This piece carries a small camera beside a robot's tool flange and closes the front of the arm's last link. The datum is the tool axis and the link's front face; Y points to the camera.

- Link: 77 mm across, with a central boss 57 mm across and 3.2 mm high. Four M2.5 threads on a 66 mm circle, from 45°.
- Tool flange: 63 mm across, resting on that boss. It must not touch this piece.
- Camera, behind: body 38 x 22 mm centred at Y 64, lens barrel 22 mm across and 4 mm long, M3 threads at X ±15.5.
- Camera cover, behind: its rim follows a rectangle 54 mm wide from Y 0 to 84, corners of 16 mm radius, cut away round the link with a gap of 0.2 mm, so that its sides start at about Y 28. Two M3 spacers at X ±15, Y 48.
- Load: a 40 g camera and knocks from a hand.
- Quantity: 500 a year.

Everything here lies in one plane, so a flat sheet does the job: 6061 aluminium, laser-cut, with only the four countersunk holes added in a jig.

The boss is 3.2 mm high. A 3 mm sheet stays 0.2 mm below the tool flange and carries none of the tool's load. The central hole is 57.3 mm, which slips over the boss with 0.15 mm all round.

The flange partly overhangs the four M2.5 screws, so their heads must not stand proud. They are countersunk and lie 0.2 mm below the surface.

The outline joins a 77 mm disc to the cover's 54 by 84 mm rounded rectangle, so both neighbours end flush with its edge. The lens hole is 22.3 mm, which leaves 2.6 mm of metal between it and the camera's screw holes. The barrel stands 1 mm out of the plate.

CAD program (CadQuery, mm):

```python
"""Camera plate."""

import cadquery as cq

CLEARANCE = {2: 2.4, 2.5: 2.9, 3: 3.4, 4: 4.5, 5: 5.5, 6: 6.6, 8: 9, 10: 11}
SUNK_HEAD = 2.24  # ISO 10642 head, in diameters
SUNK_BELOW = 0.2
SMALL_D = 77
END_BOSS = 57  # it reaches through the camera plate and bears the tool flange
CAMERA_PLATE, CAMERA_PLATE_CIRCLE = 3, 66
POD_WIDTH = 54
POD_TOP = 84
POD_CORNER = 16
POD_SCREWS = [(-15, 48), (15, 48)]
CAMERA_Y = 64
CAMERA_LENS = 22
CAMERA_SCREWS = [(-15.5, CAMERA_Y), (15.5, CAMERA_Y)]

pod = (
    cq.Workplane("XY")
    .center(0, POD_TOP / 2)
    .rect(POD_WIDTH, POD_TOP)
    .extrude(CAMERA_PLATE)
    .edges("|Z")
    .fillet(POD_CORNER)
)

plate = (
    cq.Workplane("XY")
    .circle(SMALL_D / 2)
    .extrude(CAMERA_PLATE)
    .union(pod)
    .faces(">Z")
    .workplane(origin=(0, 0, 0))
    .hole(END_BOSS + 0.3)
    .faces(">Z")
    .workplane(origin=(0, 0, 0))
    .pushPoints([(0, CAMERA_Y)])
    .hole(CAMERA_LENS + 0.3)
    .faces(">Z")
    .workplane(origin=(0, 0, 0))
    .pushPoints(POD_SCREWS + CAMERA_SCREWS)
    .hole(CLEARANCE[3])
    .faces(">Z")
    .workplane(origin=(0, 0, 0))
    .polarArray(CAMERA_PLATE_CIRCLE / 2, 45, 360, 4)
    .cskHole(CLEARANCE[2.5], SUNK_HEAD * 2.5 + 2 * SUNK_BELOW, 90)
)

result = plate
```
